Once a fitter has set an M12 x 1 stop screw in the end cap of an air actuator, this nut locks it and squeezes a seal washer, 20 mm across and 2.2 mm thick, against the cap so that no air escapes along the thread. Two such screws stand 28 mm apart and each must be reached with a spanner; at its innermost setting a screw projects 14 mm from the cap's face. The piston strikes the screw with up to 356 N, and 8,000 nuts a year are needed.

The washer must be pressed over its whole sealing bead, which reaches 18 mm across, so the nut has a 20 mm flange of its own, flat to 18.6 mm across inside its rounded edge. With the screws 28 mm apart, 8 mm remains between the two flanges.

Washer and nut together may take up 14 mm of screw. At 7.8 mm high the nut uses 10 mm with the washer and leaves 4 mm of thread showing. The hexagon is 15 mm across flats and starts 2.8 mm above the seat, so a spanner clears the flange. That leaves 1.5 mm of wall outside the thread at the flats, so it is to be tightened with a short spanner.

C10C forms easily. The nut is cold-formed with its flange and pierced, then tapped and plated.

CAD program (FreeCAD, mm):

```python
"""Lock nut."""

import math
import FreeCAD as App
import Part
from FreeCAD import Vector

LEAD = 0.3  # the top face ends this far inside the flats
STOP_M = 12
NUT_AF, NUT_H, NUT_CONE = 15, 7.8, 0.8
NUT_CORNER_R = NUT_AF / 2 / math.cos(math.radians(30))
NUT_FLANGE_D, NUT_FLANGE_T, NUT_HEX_Z, NUT_EDGE = 20, 1.8, 2.8, 0.7


def nut_section(bore):
    """Half the nut's section, before its flats are formed."""
    r = NUT_FLANGE_D / 2
    points = [
        Vector(bore / 2, 0, 0),
        Vector(r, 0, 0),
        Vector(r, 0, NUT_FLANGE_T),
        Vector(NUT_CORNER_R, 0, NUT_HEX_Z),
        Vector(NUT_CORNER_R, 0, NUT_H - NUT_CONE),
        Vector(NUT_AF / 2 - LEAD, 0, NUT_H),
        Vector(bore / 2, 0, NUT_H),
    ]
    return Part.Face(Part.makePolygon(points + points[:1]))


nut = nut_section(STOP_M).revolve(Vector(0, 0, 0), Vector(0, 0, 1), 360)
rim = [
    e for e in nut.Edges
    if isinstance(e.Curve, Part.Circle) and abs(e.Curve.Radius - NUT_FLANGE_D / 2) < 1e-6
]
nut = nut.makeFillet(NUT_EDGE, rim)

corners = [
    Vector(
        NUT_CORNER_R * math.cos(math.radians(60 * i)),
        NUT_CORNER_R * math.sin(math.radians(60 * i)),
        NUT_HEX_Z,
    )
    for i in range(6)
]
hexagon = Part.Face(Part.makePolygon(corners + corners[:1])).extrude(Vector(0, 0, NUT_H))
around = Part.makeCylinder(NUT_FLANGE_D / 2, NUT_H, Vector(0, 0, NUT_HEX_Z)).cut(hexagon)
nut = nut.cut(around).removeSplitter()

result = nut
Part.show(result)
```
